The bracket links a robot's foot to its ankle joint and to the two rods that move it. The origin is the middle of the ankle's pitch axis; the foot points forward.

- Foot: flat top 39 below. Four M5 screws come up through it at 8.5 each side, 21.5 ahead and 24 behind.
- Ankle cross: turns on a 10 mm pin, 60 long, that runs fore and aft 22 below. The cross is 32 long and 20 across there.
- Rods: a cross bolt in a 10 mm sleeve, level with the origin and 36 behind. The rods' eyes, 22 across, start at least 12.5 from the middle on both sides.
- Shank fork around it: 40 between its faces.
- Motion: 40 degrees up, 30 down, 15 to each side.
- Each rod pulls or pushes 1400 N at peak.
- Mud and water; 200 a year.

Two axes at right angles have to stay true under 2800 N at the heel, in a space 40 wide. I mill the bracket from 7075, with its outline cut from both sides, and paint it.

It is 26 wide, which still clears the fork when the foot rolls 15 degrees. Two lugs hold the roll pin, 32.2 apart for the 32 mm cross. The front one is 10.9 thick. Between them only a 3 mm floor is left, lying on the foot, so the cross has 4 mm below it.

Behind, a tower rises to the rods' bolt. At the full 26 it would stand in the way of the eyes, which start at 12.5. I step it in to 17, and they clear it when the foot rolls too.

Peak pitch torque is 2800 × 0.036 = 101 N m. The screw rows are 45.5 apart, so each M5 takes about 1100 N, which is easy for it.

CAD program (FreeCAD, mm):

```python
"""Foot bracket."""

import FreeCAD as App
import Part
from FreeCAD import Vector

KNEE_Z = 411
SHANK = 352  # knee to ankle pitch axis
CROSS_DROP = 22  # ankle pitch axis to ankle roll axis
TIGHT = 0.02
PITCH = {2: 0.4, 2.5: 0.45, 3: 0.5, 4: 0.7, 5: 0.8, 6: 1}
X, Y, Z = Vector(1, 0, 0), Vector(0, 1, 0), Vector(0, 0, 1)


def both_sides(points):
    """An outline from its right half."""
    return [*points, *((-p[0], *p[1:]) for p in reversed(points) if p[0])]


def pad(way, points, start, end):
    """Extrudes an outline between two values of the coordinate that its plane leaves out."""
    corners = [Vector(start, u, v) if way == X else Vector(u, start, v) for u, v in points]
    return Part.Face(Part.makePolygon(corners + corners[:1])).extrude(way * (end - start))


def rounded(solid, radius, corners):
    """Rounds the edges along x that pass through corners (y, z)."""
    middles = [Vector(0, y, z) for y, z in corners]
    edges = [e for e in solid.Edges if any((e.CenterOfMass - m).Length < 0.01 for m in middles)]
    return solid.makeFillet(radius, edges)


def tapped(x, y):
    """A tapped hole that runs on past the screw's tip."""
    pitch = PITCH[SCREW_D]
    core = (SCREW_D - pitch) / 2
    start = FOOT_TOP - 0.3
    bottom = FOOT_TOP - SCREW_GRIP + SCREW_LENGTH + 1.5 * pitch
    drilled_to = bottom + 2.2 * pitch
    thread = Part.makeCylinder(SCREW_D / 2, bottom - start, Vector(x, y, start))
    drill = Part.makeCylinder(core, drilled_to - bottom, Vector(x, y, bottom))
    tip = Part.makeCone(core, 0, 0.36 * core, Vector(x, y, drilled_to))
    return thread.multiFuse([drill, tip])


HEEL_LEVER = 36
PIN_D = 10
TOWER_HALF = 8.5
HEEL_SLEEVE_D = 10
CROSS_LONG = 16
FLOOR = SHANK - KNEE_Z
FOOT_TOP = FLOOR + 20
LUG_FRONT, LUG_REAR = -27, 45
SCREW_D, SCREW_LENGTH, SCREW_GRIP = 5, 12, 5
BRACKET_SCREWS = [(x, y) for x in (8.5, -8.5) for y in (-21.5, 24)]
BRACKET_HALF, BRACKET_GAP, BRACKET_FLOOR, TOWER_R = 13, CROSS_LONG + 0.1, FOOT_TOP + 3, 9
TOWER_FRONT = HEEL_LEVER - TOWER_R
BRACKET_SIDE = [(LUG_FRONT, FOOT_TOP), (LUG_REAR, FOOT_TOP), (LUG_REAR, TOWER_R), (TOWER_FRONT, TOWER_R), (TOWER_FRONT, -12), (BRACKET_GAP, -12),
                (BRACKET_GAP, BRACKET_FLOOR), (-BRACKET_GAP, BRACKET_FLOOR), (-BRACKET_GAP, -8), (LUG_FRONT, -8)]
BRACKET_NOSE = both_sides([(15, FOOT_TOP - 1), (15, -21), (3, -7)])

part = pad(X, BRACKET_SIDE, -BRACKET_HALF, BRACKET_HALF)
part = rounded(part, 8, [(LUG_REAR, TOWER_R), (TOWER_FRONT, TOWER_R)])
part = rounded(part, 5, [(TOWER_FRONT, -12)])
part = rounded(part, 4.5, [(BRACKET_GAP, BRACKET_FLOOR), (-BRACKET_GAP, BRACKET_FLOOR)])

# the front lug narrows to a nose
around_nose = Part.makeBox(28, 2 - BRACKET_GAP - LUG_FRONT, 17.5, Vector(-14, LUG_FRONT - 1, -25))
part = part.cut(around_nose.cut(pad(Y, BRACKET_NOSE, -30, 0)))

# steps on both sides of the tower
depth = BRACKET_HALF + 1 - TOWER_HALF
for x in (TOWER_HALF, -BRACKET_HALF - 1):
    step = Part.makeBox(depth, 40, 29, Vector(x, HEEL_LEVER - 20, -13))
    step = step.makeFillet(6, [e for e in step.Edges if abs(e.Length - depth) < 0.01])
    part = part.cut(step)

# screws, roll pin and heel axis
for x, y in BRACKET_SCREWS:
    part = part.cut(tapped(x, y))
part = part.cut(Part.makeCylinder((PIN_D - TIGHT) / 2, LUG_REAR - LUG_FRONT + 2, Vector(0, LUG_FRONT - 1, -CROSS_DROP), Y))
part = part.cut(Part.makeCylinder(HEEL_SLEEVE_D / 2, 2 * TOWER_HALF + 2, Vector(-TOWER_HALF - 1, HEEL_LEVER, 0), X))

result = part.removeSplitter()
Part.show(result)
```
